Two motors behind a robot's elbow drive gears at the front of its forearm. One shaft is needed for each drive. Distances are from the shaft's rear end.

- Coupling sleeve on the motor: 10 mm bore, covers the first 16 mm, 3 mm pin at 8 mm. The motor's shaft carries it about 14 mm behind the datum.
- Front bearing: 10 × 22 × 6 mm, from 447.5 to 453.5 mm, located from behind.
- Pinion ahead of the bearing, 10 mm bore, ending at 481 mm. Its 3 mm pin is at 465 mm in one drive and at 475 mm in the other.
- A motor's flat side lies 8 mm from the shaft's axis.
- Torque up to 2.1 N m; speed up to 5,800 rpm, without whirling.
- Total: 3,000 a year.

Speed matters more than torque. From where the motor carries the coupling to the middle of the bearing is about 465 mm. At 10 mm diameter it would whirl near 5,600 rpm, inside its working range. At 14 mm that rises to about 7,900 rpm, and 1 mm is still left to the motor beside it.

So the long middle is 14 mm, and only the ends are turned down to 10 mm. The rear journal is 18 mm long, 2 mm more than the sleeve covers. The front step at 447.5 mm is the shoulder for the bearing.

Stress is low: 2.1 N m in a 10 mm shaft gives about 11 MPa in shear before the pin holes raise it. C45 is ample.

I drill both front pin holes in every shaft. The unused one disappears inside the pinion, and one part number serves both drives. The journals are ground to keep the shaft running true.

CAD program (build123d, mm):

```python
"""Connecting shaft."""

from collections import namedtuple
from build123d import *

O, X, Y, Z = Vector(0, 0, 0), Vector(1, 0, 0), Vector(0, 1, 0), Vector(0, 0, 1)
ADD = Mode.ADD
CUT = Mode.SUBTRACT
BEARINGS = {"3007": (35, 62, 20), "6200": (10, 30, 9), "6304": (20, 52, 15), "6700": (10, 15, 4), "6804": (20, 32, 7), "6807": (35, 47, 7), "6900": (10, 22, 6), "6908": (40, 62, 12)}
LEAD_IN = 0.5
WRIST_FACE = 10
WRIST_HUB = 12
ARM_REAR = -72
PINION_BEARING = 403.5
A4_GEAR_X = 421
SHAFT_D = 10
PIN_D = 3
SLEEVE_LENGTH = 33
SLEEVE_SPLINE = 16
SLEEVE_OFF = 5


def square_to(at, way):
    """The plane through a point, square to a direction."""
    across = Y if abs(way.X) > 0.99 else X
    return Plane(origin=at, x_dir=across - way * across.dot(way), z_dir=way)


def outline(*corners):
    """A polygon; a third number rounds that corner."""
    with BuildSketch() as sketch:
        with BuildLine():
            Polyline(*[corner[:2] for corner in corners], close=True)
        make_face()
        for corner in corners:
            if len(corner) > 2:
                fillet(sketch.vertices().sort_by_distance((*corner[:2], 0))[0], corner[2])
    return sketch.sketch


def rods(d, spots, way, length, mode=ADD):
    with Locations(*[square_to(Vector(at), way) for at in spots]):
        Cylinder(d / 2, length, align=(Align.CENTER, Align.CENTER, Align.MIN), mode=mode)


def spun(sketch, at=O, way=Z, mode=ADD):
    """Revolves a half section (radius, height)."""
    across = square_to(at, way).x_dir
    return revolve(Plane(origin=at, x_dir=across, z_dir=across.cross(way)) * sketch, Axis(at, way), mode=mode)


def turned(profile, at=O, way=Z, mode=ADD):
    """Revolves corners (diameter, height, radius of the corner if it has one)."""
    return spun(outline(*[(d / 2, *rest) for d, *rest in profile]), at, way, mode)


Blank = namedtuple("Blank", "outside inside", defaults=((),))
SLEEVE_END = SLEEVE_OFF + SLEEVE_LENGTH
SHAFT_START = SLEEVE_OFF + SLEEVE_SPLINE + 1
CONNECTING_LENGTH = A4_GEAR_X + WRIST_FACE - ARM_REAR - SHAFT_START
CONNECTING_COLLAR = PINION_BEARING - BEARINGS["6900"][2] - ARM_REAR - SHAFT_START
SLEEVE_PIN = SLEEVE_END - 8
PINION_PIN = WRIST_FACE + WRIST_HUB / 2
CONNECTING_BLANK = Blank(((SHAFT_D, SLEEVE_END - SHAFT_START + 2), (14, CONNECTING_COLLAR), (SHAFT_D, CONNECTING_LENGTH)))  # whirls above 7900 rpm, and runs at 5800


def stepped(steps, inward):
    """Corners of a row of steps, with a lead-in on each outer edge."""
    corners, z0 = [], 0
    for k, (d, z1) in enumerate(steps):
        lead = [d and (j not in range(len(steps)) or (steps[j][0] - d) * inward > 0) for j in (k - 1, k + 1)]
        corners += [(d + 2 * LEAD_IN * inward, z0), (d, z0 + LEAD_IN)] if lead[0] else [(d, z0)]
        corners += [(d, z1 - LEAD_IN), (d + 2 * LEAD_IN * inward, z1)] if lead[1] else [(d, z1)]
        z0 = z1
    return corners


def turn_blank(blank):
    inside = stepped(blank.inside or ((0, blank.outside[-1][1]),), 1)
    turned(stepped(blank.outside, -1) + inside[::-1])


def cross_holes(*heights):
    rods(PIN_D, [(0, -30, z) for z in heights], Y, 60, CUT)


CONNECTING_PINS = (SLEEVE_PIN - SHAFT_START, CONNECTING_LENGTH - PINION_PIN, CONNECTING_LENGTH - WRIST_HUB / 2)  # one shaft serves both pinions
blank = CONNECTING_BLANK
pins = CONNECTING_PINS

with BuildPart() as shaft:
    turn_blank(blank)
    cross_holes(*pins)

result = shaft.part
```
